Bus bars of a 4000 A, 60 Hz switchboard are joined on site by a clamp round one phase. The bars, 120 mm high, and their lap plates form a pack 48 mm thick. Two M16 bolts pass 85 mm above and below the middle of the bars and pull 70 kN each. This part closes the clamp on the side that no hand or spanner reaches, so it must take the threads. Bolts reach 32 mm past the pack. The next phase's clamp is 120 mm further along the bars, and 25 mm of air must stay between the two. Steel beside a single phase sits in its alternating field and must not heat up. There are 360 to make each year.

Field and strength pick the material: plates and bolts form a loop round one phase, and magnetic steel there would heat. Austenitic stainless 304 is not magnetic.

The plate is a piece of flat bar, 90 x 30 mm, sawn 210 mm long and tapped M16 twice, with no other shaping. Its 90 mm width leaves 30 mm to the next phase's clamp. The thread runs through all 30 mm, nearly two diameters, and needs no nut.

The bolts pull outside the bars, so the plate bends and presses mostly along the bars' edges, 25 mm from each bolt. That gives 70 kN x 25 mm / 13,500 mm³ = 130 MPa; allowing for load further in, I expect about 150 MPa. Stainless threads can gall under such a pull, so the bolts go in waxed.

The model, in build123d:

```python
"""Splice nut plate."""

from build123d import *

SPLICE_BOLT = 85
SPLICE_H = 210
SPLICE_CLAMP_W = 90
SPLICE_CLAMP_T = 30
CUT = Mode.SUBTRACT


def plane_at(axis, at):
    return {"x": Plane.YZ.offset(at), "y": Plane.XZ.offset(-at), "z": Plane.XY.offset(at)}[axis]


def pull(sketch, axis, start, end, mode):
    extrude(sketch, amount=end - start, dir=tuple(float(axis == a) for a in "xyz"), mode=mode)


def pads(axis, start, end, size, at=((0, 0),), r=0, mode=Mode.ADD):
    with BuildSketch(plane_at(axis, start)) as sketch:
        with Locations(*at):
            if r:
                RectangleRounded(*size, r)
            else:
                Rectangle(*size)
    pull(sketch.sketch, axis, start, end, mode)


def bosses(axis, start, end, d, at=((0, 0),), mode=Mode.ADD):
    with BuildSketch(plane_at(axis, start)) as sketch:
        with Locations(*at):
            Circle(d / 2)
    pull(sketch.sketch, axis, start, end, mode)


def holes(axis, start, end, d, at=((0, 0),)):
    bosses(axis, start, end, d, at, CUT)


def about(size, middle=0):
    return middle - size / 2, middle + size / 2


def splice_bolts():
    return [(0, z) for z in about(2 * SPLICE_BOLT)]


hole = 16

with BuildPart() as plate:
    pads("y", *about(SPLICE_CLAMP_T), (SPLICE_CLAMP_W, SPLICE_H))
    holes("y", *about(SPLICE_CLAMP_T), hole, splice_bolts())

result = plate.part
```
